Design the clamp that holds the tail of a robot's sliding arm on its linear carriage. The carriage has a flat steel top 59 mm wide and 45 mm long, between end wipers that lie 0.6 mm lower and make it 67 mm long in all, with four M6 threads, 9 mm deep, at 32 mm along the travel and 49 mm across. A 20 mm square aluminium beam lies on that top, centred, along the travel; its upper face has a slot with nuts for M4. The beam's end is 28 mm behind the carriage's middle, and its first 80 mm are free of other parts. With the arm fully out, the tail lifts with 360 N or pushes sideways with 270 N, and the drive pulls along the beam with 60 N. Two a year.

A block over the beam turns the 360 N lift into pressure under its roof, so friction isn't asked to hold it. It is PETG, 56 x 64 x 30 mm, with a channel 20.4 mm wide and 20 mm high. The 10 mm roof bears it easily. The screws that hold the block down are 49 mm apart and the beam presses over 20 mm, so the moment is at most 180 x (24.5 - 5) = 3510 N mm. Over a net 40 mm of length that is 5.3 MPa, and printed PETG bears about 40 MPa along its layers.

Four M6 screws go down beside the channel through 16 mm of block. Plastic would creep under their preload, so the holes are bored 8.2 mm for steel sleeves that carry it. The counterbores are 11.5 mm wide, for small washers. Two M4 screws through the roof grip the beam's slot against the 60 N pull. It prints standing on end: the channel then needs no support, and the lifting load runs along the layers.

The model, in OpenSCAD:

```openscad
// End block.

$fn = 96;
eps = 0.01;

CLEAR_4 = 4.5;
FIT = 0.2;  // play a side where a printed piece is pushed on
LEAD_IN = 0.5;
PROFILE = 20;
TAIL_CARRIAGE_HOLES = [32, 49];
END_BLOCK = [56, 64, 30];
END_BLOCK_GRIP = 16;
END_BLOCK_SINK = 11.5;
END_BEAM_GRIP = 7;
CARRIAGE_SLEEVE = 8;

// The corners of a rectangle, in order round it.
function grid(size) =
    [for (s = [[1, -1], [1, 1], [-1, 1], [-1, -1]]) [s.x * size.x / 2, s.y * size.y / 2]];

END_BLOCK_SEATS = [for (p = grid(TAIL_CARRIAGE_HOLES)) [p.x, p.y, END_BLOCK_GRIP]];
END_BEAM_SEATS = [for (s = [1, -1]) [s * TAIL_CARRIAGE_HOLES.x / 2, 0, PROFILE + END_BEAM_GRIP]];

// A hole of diameter d under each place, and room for head and driver above it.
module screw_seat(d, sink, grip, places, room = 60) {
    for (p = places)
        translate(p) {
            translate([0, 0, -grip - eps])
                cylinder(d = d, h = grip + 2 * eps);
            cylinder(d = sink, h = room);
        }
}

// The block seen along the beam, with the channel for the profile.
module section() {
    y = END_BLOCK.y / 2;
    z = END_BLOCK.z;
    slot = PROFILE / 2 + FIT;
    polygon([
        [slot + LEAD_IN, 0],
        [y - LEAD_IN, 0],
        [y, LEAD_IN],
        [y, z - LEAD_IN],
        [y - LEAD_IN, z],
        [-y + LEAD_IN, z],
        [-y, z - LEAD_IN],
        [-y, LEAD_IN],
        [-y + LEAD_IN, 0],
        [-slot - LEAD_IN, 0],
        [-slot, LEAD_IN],
        [-slot, PROFILE],
        [slot, PROFILE],
        [slot, LEAD_IN]
    ]);
}

difference() {
    rotate([90, 0, 90])
        linear_extrude(END_BLOCK.x, center = true)
            section();
    screw_seat(CARRIAGE_SLEEVE + FIT, END_BLOCK_SINK, END_BLOCK_GRIP, END_BLOCK_SEATS);
    screw_seat(CLEAR_4, 8, END_BEAM_GRIP, END_BEAM_SEATS);
}
```
